Up to 240 m³/h of warm air leaves a chiller through the rear end of its lower frame, which also bears up to 172 N between floor and deck, as a push when standing and a pull when carried; a grille outside comes off by hand, and even then a 12 mm finger must not get in. Seen from behind, with positions from the middle, the bench and the housing's rear, the outer face lies 24.5 mm deep, the floor is at 13.5 high with fixings at ±92, 37 deep, and the deck's underside at 272 with fixings at ±85, 54 deep, and a 21 mm cable grommet at 67 right, 55 deep. Inside hangs a 24 V supply of 129 x 97 mm, centred 7 left at 209 high, with M3 threads on 105 x 77 mm; side panels fix at ±97, 50 and 240 high, grille pegs need 10 mm grommet holes at ±80, 31 and 250 high, an M4 earth stud goes at 82 right, 185 high, and 2,500 are made yearly.

The grille can be off while the machine runs, so this sheet has to be the finger guard. I cut 16 upright slots, 8 mm wide and 112 mm high, with 3 mm webs. A 12 mm finger stops at them. Their open area is 16 x (104 x 8 + π x 4²) = 14,100 mm², so 240 m³/h passes at 4.7 m/s.

The slots end at 157 mm, just under the supply, which covers none of them. Four 3.4 mm holes let its screws in from outside.

The part is laser-cut and folded from 1.5 mm galvanised steel, with a foot, side flanges and a top flange. Across the slots 78.6 mm of sheet is left in the face, and 172 N gives 172 / (78.6 x 1.5) = 1.5 MPa there when standing. Lifting bends the top flange, so it keeps its full width for 17.5 mm before it narrows to two ears under the deck's screws. The gap between the ears clears the cable grommet.

CAD program (CadQuery, mm):

```python
"""Rear upright."""

import cadquery as cq

SKIN = 1
T = 1.5
BEND_R = 1.5
FLAT = T + BEND_R  # from a flange's outer face to the flat
GRILLE_T = 23.5
BASE_Z = 12
DECK_Z = 272
FRAME_X, FRAME_Y, EAR_X = 106, GRILLE_T + SKIN, 78.5  # outer faces of the uprights, inner edges of their ears
PILOT = 2.7
PEGS = [(x, z) for x in (-80, 80) for z in (31, 250)]
PEG_HOLE = 10
SUPPLY_AT, SUPPLY_HOLES, GUARD_EARTH_AT = (-7, 209), (105, 77), (82, 185)  # on the rear upright
SIDES = (-1, 1)


def grid(x, y):
    return [(i * x / 2, j * y / 2) for i in SIDES for j in SIDES]


BASE_SCREWS = [(s * 92, 37) for s in SIDES]
DECK_SCREWS = [(s * 85, 54) for s in SIDES]
PANEL_SCREWS = [(s * 97, z) for s in SIDES for z in (50, 240)]
SUPPLY_SCREWS = [(SUPPLY_AT[0] + x, SUPPLY_AT[1] + z) for x, z in grid(*SUPPLY_HOLES)]


def upright():
    half, top = FRAME_X - FLAT - 0.5, DECK_Z - FLAT - 0.5
    bottom = BASE_Z + T
    back = (
        cq.Workplane("YZ")
        .polyline([
            (68, DECK_Z), (FRAME_Y, DECK_Z), (FRAME_Y, bottom), (46, bottom),
            (46, bottom + T), (FRAME_Y + T, bottom + T), (FRAME_Y + T, DECK_Z - T), (68, DECK_Z - T),
        ])
        .close()
        .extrude(half, both=True)
        .edges("|X and >>Y[1]").fillet(BEND_R)
        .edges("|X and <Y").fillet(BEND_R + T)
    )
    sides = (
        cq.Workplane("XY", origin=(0, 0, 33))
        .polyline([
            (-FRAME_X, 42), (-FRAME_X, FRAME_Y), (FRAME_X, FRAME_Y), (FRAME_X, 42),
            (FRAME_X - T, 42), (FRAME_X - T, FRAME_Y + T), (-FRAME_X + T, FRAME_Y + T), (-FRAME_X + T, 42),
        ])
        .close()
        .extrude(top - 33)
        .edges("|Z and >>Y[1]").fillet(BEND_R)
        .edges("|Z and <Y").fillet(BEND_R + T)
    )
    notch = cq.Workplane("XY", origin=(0, 62, DECK_Z)).box(2 * EAR_X, 40, 2 * FLAT)
    return (
        back.union(sides)
        .cut(notch)  # leaves two ears under the deck
        .copyWorkplane(cq.Workplane("XY", origin=(0, 0, bottom)))
        .pushPoints(BASE_SCREWS).circle(PILOT / 2).cutBlind(T)
        .copyWorkplane(cq.Workplane("XY", origin=(0, 0, DECK_Z)))
        .pushPoints(DECK_SCREWS).circle(PILOT / 2).cutBlind(-T)
        .copyWorkplane(cq.Workplane("XZ", origin=(0, FRAME_Y, 0)))
        .pushPoints(PANEL_SCREWS).circle(PILOT / 2).cutBlind(-T)
        .pushPoints(PEGS).circle(PEG_HOLE / 2).cutBlind(-T)
    )


result = (
    upright()
    .copyWorkplane(cq.Workplane("XZ", origin=(0, FRAME_Y, 101)))
    .rarray(11, 1, 16, 1).slot2D(112, 8, 90).cutBlind(-T)  # exhaust slots, too narrow for a finger
    .copyWorkplane(cq.Workplane("XZ", origin=(0, FRAME_Y, 0)))
    .pushPoints(SUPPLY_SCREWS).circle(3.4 / 2).cutBlind(-T)
    .pushPoints([GUARD_EARTH_AT]).circle(4 / 2).cutBlind(-T)
)
```
